This is the left half of a robot's 60 mm ball camera; a right half meets it on the upright plane through the lens. Positions are from the ball's centre. Inside is a 32 x 32 x 1.6 mm camera board, upright and facing forward, its back 5 mm ahead of the centre; its 19.4 mm lens ring ends 26.5 mm ahead. A cable sleeve leaves in the joint plane, 65° back from the top, pointing 37° back from upright. It is 9.5 mm across, with a 5.5 mm neck and an 8 mm flange inside. The halves share 2 mm pins at 22 mm below, and at 5.8 mm ahead and 21.5 mm above, and a 2.2 mm tapping screw on the cross axis, driven from this side. A half-ring cradle holds the ball from below with an M3 screw, 40° to the left of straight down. Other robots hit it with 30 N; hands press with 60 N. Twenty a year.

Board, lens and cable all lie across the joint plane, so closing the halves can trap them without screws of their own. At 20 a year the half is printed in ABS, with 2 mm walls.

Rails above and below the board are slotted 1.9 mm wide, 0.15 mm clear of it on each face, and hold its edges. The lens ring looks out through a 20 mm hole. Solid material round the cable's exit has a stepped seat for the sleeve's neck and flange, so a tug on the cable stops there and not at the board.

A 9 mm boss runs along the cross axis. The screw's head sits 3 mm from the joint, down a 5 mm bore, which leaves 6.5 mm of a 9.5 mm screw for the other half.

The wall is too thin for the cradle's screw, so a 7 mm wide keel fills the bottom. It takes a melted-in M3 insert with 1.5 mm of plastic on each side. Presses from above go straight into the cradle.

CAD program (CadQuery, mm):

```python
"""Left shell."""

import cadquery as cq
from math import cos, radians, sin

BALL_R, BALL_WALL, SEAM, LENS_HOLE_D = 30, 2, 0.3, 20
RELIEF_AT, RELIEF_WAY = 65, 37  # degrees back from the camera's top: where the cable leaves, and which way
RELIEF_D = 9.5
RELIEF_LENGTH = 15
RELIEF_SEAT, RELIEF_NECK_D, RELIEF_NECK, RELIEF_FLANGE_D, RELIEF_FLANGE = -3, 5.5, 2.5, 8, 1.5
IMAGER_SIDE, IMAGER_Y, PCB, SHELL_PLAY = 32, -5, 1.6, 0.15
KEEL_WIDTH, KEEL_Z, RAIL_WIDTH, RAIL_Z = 7, 16, 7, 14.5
SHELL_BOSS_D, SHELL_SEAT, SHELL_BORE, SHELL_CLEAR = 9, 3, 5, 2.5
DOWEL_HOLE = 2.1
DOWEL_LENGTH = 8
DOWELS = [(0, -22), (IMAGER_Y - PCB / 2, 21.5)]
INSERT_D = 4
INSERT_HOLE = 6
CRADLE_SCREW_ANGLE = 40


def polar(r, angle, centre=(0, 0)):
    return (centre[0] + r * cos(radians(angle)), centre[1] + r * sin(radians(angle)))


RELIEF_PLANE = cq.Plane(
    origin=(0, *polar(BALL_R, 90 - RELIEF_AT)),
    xDir=(1, 0, 0),
    normal=(0, *polar(1, 90 - RELIEF_WAY)),
)
RELIEF_END = RELIEF_SEAT - RELIEF_NECK - RELIEF_FLANGE

insert_way = cq.Vector(sin(radians(CRADLE_SCREW_ANGLE)), 0, -cos(radians(CRADLE_SCREW_ANGLE)))


def relief_cylinder(start, length, r):
    return cq.Workplane(RELIEF_PLANE).workplane(offset=start).circle(r).extrude(length)


room = BALL_R - BALL_WALL

# keel, rails for the imager and the screw's boss stand on the seam
posts = (
    cq.Workplane("YZ")
    .circle(SHELL_BOSS_D / 2)
    .extrude(BALL_R, both=True)
    .pushPoints([(0, -KEEL_Z - BALL_R / 2)])
    .rect(KEEL_WIDTH, BALL_R)
    .extrude(BALL_R, both=True)
    .pushPoints([(IMAGER_Y - PCB / 2, s * (RAIL_Z + BALL_R / 2)) for s in (1, -1)])
    .rect(RAIL_WIDTH, BALL_R)
    .extrude(BALL_R, both=True)
)
cavity = (
    cq.Workplane("XY")
    .sphere(room)
    .rotate((0, 0, 0), (0, 1, 0), 90)
    .cut(posts)
    .cut(relief_cylinder(RELIEF_SEAT - RELIEF_NECK, RELIEF_LENGTH, RELIEF_D / 2 + BALL_WALL))
)

# one half, with the seam's chamfer
half = cq.Solid.makeCone(BALL_R - SEAM, 2 * BALL_R, BALL_R + SEAM, dir=cq.Vector(1, 0, 0))
shell = (
    cq.Workplane("XY")
    .sphere(BALL_R)
    .rotate((0, 0, 0), (0, 0, 1), 180)
    .intersect(cq.Workplane(obj=half))
    .cut(cavity)
)

shell = shell.cut(cq.Workplane("XZ").workplane(offset=BALL_R / 2).circle(LENS_HOLE_D / 2).extrude(BALL_R))
shell = shell.cut(
    cq.Workplane("XY")
    .box(IMAGER_SIDE + 2 * SHELL_PLAY, PCB + 2 * SHELL_PLAY, IMAGER_SIDE + 2 * SHELL_PLAY)
    .translate((0, IMAGER_Y - PCB / 2, 0))
)

for start, length, d in (
    (RELIEF_SEAT, RELIEF_LENGTH, RELIEF_D),
    (RELIEF_SEAT - RELIEF_NECK, RELIEF_NECK, RELIEF_NECK_D),
    (RELIEF_END - 1, RELIEF_FLANGE + 1, RELIEF_FLANGE_D),
):
    shell = shell.cut(relief_cylinder(start, length, d / 2 + SHELL_PLAY))

shell = shell.cut(
    cq.Workplane("YZ").pushPoints(DOWELS).circle(DOWEL_HOLE / 2).extrude(DOWEL_LENGTH / 2 + 0.5, both=True)
)
shell = shell.cut(
    cq.Workplane(cq.Plane(origin=insert_way * BALL_R, normal=insert_way))
    .circle(INSERT_D / 2)
    .extrude(-INSERT_HOLE)
)
shell = shell.copyWorkplane(cq.Workplane("YZ", origin=(BALL_R, 0, 0))).cboreHole(
    SHELL_CLEAR, SHELL_BORE, BALL_R - SHELL_SEAT
)

result = shell
```
